As a gripper lets go, this sprung piece presses the workpiece into its seat with at least 2 N and follows it by 3.2 mm. It rides on the gripper's body, whose front and back faces are 16 mm apart; with the body's underside as datum, each face has a central recess 6.6 mm wide and 1.6 mm deep, from 2.4 to 14.5 mm up, its corners rounded 0.6 mm and its floor's edges blended 0.4 mm. A spring 3.2 mm in diameter, seated 7.4 mm above the underside, pushes down on its middle and is 14.1 mm long with the piece fully out and 10.9 mm fully in. It must come off by hand, fit within 22 mm over the two faces, and work at 5 to 90 °C; 3,000 a year.

A stirrup suits the two recesses: a bridge under the body and a leg up each face, with hooks that run in the recesses. The hooks are 8.9 mm long in 12.1 mm of recess, which gives the 3.2 mm of travel. Going out they catch on the lower ledges, and going in the bridge meets the underside.

The legs must spread to snap on. With legs 1.9 mm thick, the catch is 0.7 mm over the face and 6.8 mm from the leg's root, so the strain is 1.5 × 1.9 × 0.7 / 6.8² = 4.3%. Acetal takes that briefly, and it slides well. Slots beside the bridge lengthen the legs.

Each hook deepens from its catch to a shoe 0.1 mm off the recess floor, which limits tilt under an off-centre push. A 3.6 mm cup with a 1.2 mm floor seats the spring, and two pockets even out the bridge's walls. Overall it is 20 mm across.

CAD program (CadQuery, mm):

```python
"""Pressure piece.

Its origin is the middle of its pressing face, and +z points to the gripper.
With the piece fully in, the underside of the gripper's body is at z = 4.7.
"""

import math

import cadquery as cq

DRAFT = 0.5  # degrees, on long moulded faces
LEAD_IN = 0.3  # chamfer at the mouths of seats
INSIDE_R = 0.4  # in the corners of the guide recesses and cored pockets
THICK = 16
HEIGHT = 32
GUIDE_DROP = 17.5
GUIDE_L = 12.1
GUIDE_DEPTH = 1.6
GUIDE_R = 0.6
PUSHER_W, PUSHER_SPAN, PUSHER_H, PUSHER_TRAVEL, PUSHER_R = 6.4, 20, 19.2, 3.2, 1.2
PUSHER_EDGE_R = 0.4
PUSHER_GAP = 0.1  # between each leg and the housing, and under its shoe
BRIDGE_H = GUIDE_DROP + PUSHER_H - HEIGHT
RELIEF_W, RELIEF_DEPTH = 1.6, 1.2  # lets the legs spread
HOOK_L = GUIDE_L - PUSHER_TRAVEL
HOOK_DEPTH, HOOK_RAMP = 0.8, 1.6  # at the catch, and the lead-in at the tip
SHOE_L = 2.5  # the hook deepens to a shoe that slides on the floor of the recess
CUP_D, CUP_FLOOR = 3.6, 1.2  # seat of the pressure spring
CORING_W, CORING_L, CORING_PITCH, CORING_R = 4.2, 2.2, 8.8, 0.7

leg, catch = THICK / 2 + PUSHER_GAP, PUSHER_H - HOOK_L
shoe = leg - GUIDE_DEPTH

# Stirrup: a bridge and two legs, whose hooks run in the guide recesses and catch on their ledges
relief_z = BRIDGE_H - RELIEF_DEPTH + RELIEF_W / 2  # where the round bottom of the relief begins
side = [
    (PUSHER_SPAN / 2, 0), (PUSHER_SPAN / 2, PUSHER_H), (leg, PUSHER_H),
    (shoe, PUSHER_H - HOOK_RAMP), (shoe, PUSHER_H - HOOK_RAMP - SHOE_L),
    (leg - HOOK_DEPTH, catch), (leg, catch), (leg, relief_z),
]
outline = (
    cq.Workplane("YZ")
    .polyline(side)
    .threePointArc((leg - RELIEF_W / 2, BRIDGE_H - RELIEF_DEPTH), (leg - RELIEF_W, relief_z))
    .lineTo(leg - RELIEF_W, BRIDGE_H)
    .lineTo(RELIEF_W - leg, BRIDGE_H)
    .lineTo(RELIEF_W - leg, relief_z)
    .threePointArc((RELIEF_W / 2 - leg, BRIDGE_H - RELIEF_DEPTH), (-leg, relief_z))
    .polyline([(-y, z) for y, z in reversed(side[:-1])], includeCurrent=True)
    .close()
    .val()
)
drafted = outline.offset2D(-PUSHER_W / 2 * math.tan(math.radians(DRAFT)), "intersection")[0]
halves = [
    cq.Solid.makeLoft([outline, drafted.translate(cq.Vector(x, 0, 0))], True)
    for x in (PUSHER_W / 2, -PUSHER_W / 2)
]
pusher = cq.Workplane(obj=halves[0]).union(cq.Workplane(obj=halves[1]))
pusher = (
    pusher.edges()
    .filter(lambda e: abs(e.Center().x) > PUSHER_W / 3 and abs(e.Center().y) > PUSHER_SPAN / 2 - PUSHER_GAP)
    .fillet(PUSHER_R)
)
pusher = (
    pusher.edges()
    .filter(lambda e: e.Center().z < PUSHER_GAP and abs(e.Center().x) > PUSHER_GAP)
    .fillet(PUSHER_EDGE_R)
)
pusher = (
    pusher.edges()
    .filter(lambda e: e.Center().z > PUSHER_H - PUSHER_GAP and abs(e.Center().y) > leg + PUSHER_GAP)
    .fillet(PUSHER_EDGE_R)
)

# The hooks' corners are rounded like those of the recesses, so the hooks lie flat on the ledges
pusher = (
    pusher.edges()
    .filter(lambda e: abs(e.Center().z - catch) < PUSHER_GAP and abs(e.Center().x) > PUSHER_W / 3)
    .fillet(GUIDE_R)
)

# The shoes' edges are bevelled to clear the blends of the recesses
pusher = pusher.cut(
    cq.Workplane("XY", origin=(0, 0, catch))
    .rarray(PUSHER_W, 2 * shoe, 2, 2)
    .polygon(4, 2 * INSIDE_R)
    .extrude(HOOK_L)
)

# The bridge is cored from above: a cup for the spring, and a pocket each side of it
bridge_top = cq.Plane(origin=(0, 0, BRIDGE_H))
coring = cq.Sketch().rect(CORING_W, CORING_L).vertices().fillet(CORING_R)
cup = cq.Workplane(bridge_top).circle(CUP_D / 2).extrude(CUP_FLOOR - BRIDGE_H, taper=DRAFT)
pockets = (
    cq.Workplane(bridge_top)
    .pushPoints([(0, -CORING_PITCH / 2), (0, CORING_PITCH / 2)])
    .placeSketch(coring)
    .extrude(CUP_FLOOR - BRIDGE_H, taper=DRAFT)
)
pusher = pusher.cut(cup).cut(pockets)
for y in (-CORING_PITCH / 2, CORING_PITCH / 2):
    pusher = (
        pusher.faces(cq.selectors.NearestToPointSelector((0, y, CUP_FLOOR)))
        .edges()
        .fillet(INSIDE_R)
    )
lead_in = cq.Solid.makeCone(  # lead-in of the cup
    CUP_D / 2 - LEAD_IN, CUP_D / 2 + LEAD_IN, 2 * LEAD_IN, pnt=cq.Vector(0, 0, BRIDGE_H - 2 * LEAD_IN)
)
pusher = pusher.cut(cq.Workplane(obj=lead_in))

result = pusher
```
